The stirrup hangs an exoskeleton's foot plate from the ankle, beside the wearer's foot. Measure from the ankle axis.

- Pivot: a 15 mm pin in two flanged bushes, 17 mm outside, 8 long, with flanges 23 × 1 mm. The housing's cheeks are 20.4 mm apart.
- Two sprung pushers, 20 mm wide with a 20 mm nose radius, press down 25 mm before and behind the axis. Their lines lean 8° toward each other at the top. With the foot level each nose is 4 mm below the axis, along its line. Force: 180 N level, 909 N at 20°.
- The housing's walls reach 28 mm below the axis, where their inner edges stand 41.9 mm before and behind it, and must stop the foot at 20° each way.
- Foot plate: top face 100 mm below; four M6 screws from below, 20 mm apart in line.
- Load: 1,000 N on the foot's middle, 91 mm to the side.
- Dust and floor dirt; 100 a year.

The sideways load governs: 1,000 N × 91 mm = 91 N m bends the piece across its thickness. I mill it from 7075, 18 mm thick; with the two bush flanges it fills 20 of the 20.4 mm between the cheeks.

The head has a 13 mm radius round a 17 mm bore, so 4.5 mm of metal holds the bushes. On each side a flat shoulder lies square to its pusher's line. Hard anodising keeps the pushers from wearing it. At 20° the pusher bears 32.4 mm out from the axis along the shoulder, so the flat runs to 33.1 mm before its edge is rounded. With the corner 1 mm further in, the flat would end at 32.3 mm, and the full 909 N would come on the rounded edge.

Below, the flanks widen from 50 mm to 86 at the foot. They meet the housing's walls at 20° and so are the stops. A recess 12 mm deep saves weight and leaves a 6 mm web between rims. The weakest section there, 918 mm³, sees about 100 MPa, a fifth of yield. The eye works harder: the bushes' middles are 10 mm apart, so they pass the 91 N m to the pin as two forces of 9,100 N. The 9 × 18 mm of metal beside the bore takes one of them, 5 mm off its middle: 56 + 94 = 150 MPa, three tenths of yield. The foot stays solid for 23 mm, deep enough for the M6 threads.

The model, in FreeCAD:

```python
"""Stirrup."""

import math
import FreeCAD as App
import Part
from FreeCAD import Vector

ANKLE_HEIGHT = 110
PITCH = {3: 0.5, 4: 0.7, 5: 0.8, 6: 1, 8: 1.25, 10: 1.5}
TAPPED = {"drive": 6, "housing": 11.5, "pillar": 9.5, "driver": 5.5, "splice": 12, "cover": 8.5, "ankle": 10, "tappet": 12, "stirrup": 15.5, "beam": 16, "box": 8}  # depths of blind threads
BUSH_D = 17
SPRING_ARM, SPRING_LEAN, SHOULDER_DROP = 25, 8, 4  # the two springs inside the ankle
SOLE_T, FOOT_PLATE_T = 4, 6
STIRRUP_T, STIRRUP_HEAD, STIRRUP_FOOT = 18, 13, SOLE_T + FOOT_PLATE_T - ANKLE_HEIGHT
STIRRUP_FLANK = [(43, STIRRUP_FOOT, 1.5), (25, -19, 4)]
STIRRUP_RECESS, STIRRUP_RECESS_PLAN, STIRRUP_SCREWS = 12, [(32, -77, 4), (22, -36, 4)], (-30, -10, 10, 30)


def bends(path):
    """For each corner (x, y, radius) of a closed path: its point, the ways in and out, the angle that it turns left by, and the radius."""
    points, out = [Vector(p[0], p[1], 0) for p in path], []
    for k, p in enumerate(points):
        into, onward = (p - points[k - 1]).normalize(), (points[(k + 1) % len(points)] - p).normalize()
        out.append((p, into, onward, math.atan2(into.cross(onward).z, into.dot(onward)), path[k][2] if len(path[k]) > 2 else 0))
    return out


def traced(path):
    """The lines and arcs of a closed path with rounded corners."""
    corners = []
    for p, into, onward, turn, r in bends(path):
        if r:
            run, way = r * math.tan(abs(turn) / 2), into + onward
            out = Vector(-way.y, way.x, 0).normalize()
            middle = p + out * math.copysign(r / math.cos(turn / 2) - r, turn)
            corners.append((p - into * run, middle, p + onward * run))
        else:
            corners.append((p,))
    edges = []
    for k, corner in enumerate(corners):
        if len(corner) == 3:
            edges.append(Part.Arc(*corner).toShape())
        edges.append(Part.LineSegment(corner[-1], corners[(k + 1) % len(corners)][0]).toShape())
    return edges


def outline(path, z):
    face = Part.Face(Part.Wire(traced(path)))
    face.translate(Vector(0, 0, z))
    return face


def both_sides(side):
    """A right side that runs upward, and its mirror image."""
    return [*side, *[(-p[0], *p[1:]) for p in side[::-1]]]


def drill(shape, d, depth, point, way):
    return shape.cut(Part.makeCylinder(d / 2, depth, point, way))


def tap(shape, d, depth, point, way):
    shape = drill(shape, d, depth, point, way)
    return drill(shape, d - PITCH[d], depth + 3 * PITCH[d], point, way)


lean = App.Rotation(Vector(0, 0, 1), SPRING_LEAN)
shoulder = [lean.multVec(Vector(SPRING_ARM + x, -SHOULDER_DROP, 0)) for x in (9.5, -17)]  # the flat runs out past where the pusher bears at 20 degrees

plan = both_sides([*STIRRUP_FLANK, (33, -10, 5), (shoulder[0].x, shoulder[0].y, 1), (shoulder[1].x, shoulder[1].y)])
part = outline(plan, -STIRRUP_T / 2).extrude(Vector(0, 0, STIRRUP_T))
head = Part.makeCylinder(STIRRUP_HEAD, STIRRUP_T, Vector(0, 0, -STIRRUP_T / 2))
head.rotate(Vector(0, 0, 0), Vector(0, 0, 1), -90)  # the seam lies inside the body
part = part.fuse(head).removeSplitter()

# the upright edges where the head meets the shoulders
corners = []
for e in part.Edges:
    c = e.CenterOfMass
    if abs(c.z) < 0.01 and abs(math.hypot(c.x, c.y) - STIRRUP_HEAD) < 0.01 and c.y < -0.5:
        corners.append(e)
part = part.makeFillet(3.5, corners)

recess = outline(both_sides(STIRRUP_RECESS_PLAN), STIRRUP_T / 2 - STIRRUP_RECESS)
part = part.cut(recess.extrude(Vector(0, 0, STIRRUP_RECESS)))
part = drill(part, BUSH_D, STIRRUP_T, Vector(0, 0, STIRRUP_T / 2), Vector(0, 0, -1))
for x in STIRRUP_SCREWS:
    part = tap(part, 6, TAPPED["stirrup"], Vector(x, STIRRUP_FOOT, 0), Vector(0, 1, 0))

result = part
Part.show(result)
```
